A paper guide slides along a slot in a stapler's steel deck and must stay where the user leaves it. This spring sits under the deck, moves with the guide and provides the friction. Aim for a sliding force of 5 to 15 N, the same at any setting.

Datum: the end face of the guide's boss, which points down through the slot.

- **Boss:** 4.5 mm across, with a pilot for a 2.2 mm tapping screw from below.
- **Deck underside:** 8.3 mm above the datum. Across the middle a sunk track hangs lower: 17 mm wide at 5.3 mm above the datum, widening to 23 mm at the underside.
- **Room across the deck:** 31 mm, between the bends of its flanges.

The deck is painted. 100,000 a year.

The spring has to reach past the track to flat steel on both sides. So it is a shallow bow, 30 mm across the deck and 13 mm wide: a flat middle with a 2.4 mm hole for the screw, and two arms that rise 8.3 mm to short flat ends beyond the track. The flat ends slide on the paint without digging in.

It is stamped from 0.3 mm hard 301 stainless strip. Each arm is bent 5° further than it sits. On a 13 mm arm that is 1.1 mm of deflection, about 8.6 N square to the arm and 11 N against the deck. The stress is 8.6 × 13 / 0.195 = 570 MPa, which hard strip stands.

The two arms squeeze the deck with some 22 N. With friction of 0.2 on both its faces, the guide slides at about 9 N, still to be tested.

The part in CadQuery (millimetres):

```python
"""Guide leaf spring, drawn as it sits under the deck. It is made with each arm bent up 5° further."""

import math

import cadquery as cq

DECK_T = 2
TRACK_DEPTH = 3
GUIDE_BOSS = 7.3
LEAF = (30, 13, 0.3)

length, width, t = LEAF
radius = 2  # inside of the bends
rise = GUIDE_BOSS + TRACK_DEPTH - DECK_T - t / 2

# the slope of the arms, and where the bends meet the flats
angle = math.atan2(rise + t / 2, length / 2 - 2 - 3)
setback = (radius + t / 2) * math.tan(angle / 2)
foot = 3 - setback
top = length / 2 - 2 + setback

# run and rise of the bends, inside and outside of the sheet
xi, zi = radius * math.sin(angle), radius * (1 - math.cos(angle))
xo, zo = (radius + t) * math.sin(angle), (radius + t) * (1 - math.cos(angle))

leaf = (
    cq.Workplane("XZ")
    # upper side
    .moveTo(0, 0)
    .lineTo(foot, 0)
    .tangentArcPoint((foot + xi, zi), relative=False)
    .lineTo(top - xo, rise + t / 2 - zo)
    .tangentArcPoint((top, rise + t / 2), relative=False)
    .lineTo(length / 2, rise + t / 2)
    # lower side
    .lineTo(length / 2, rise - t / 2)
    .lineTo(top, rise - t / 2)
    .tangentArcPoint((top - xi, rise - t / 2 - zi), relative=False)
    .lineTo(foot + xo, zo - t)
    .tangentArcPoint((foot, -t), relative=False)
    .lineTo(0, -t)
    .close()
    .extrude(width / 2, both=True)
    .mirror("YZ", union=True)
    .faces("<Z")
    .workplane(origin=(0, 0, 0))
    .hole(2 * 1.2)
)

result = leaf
```
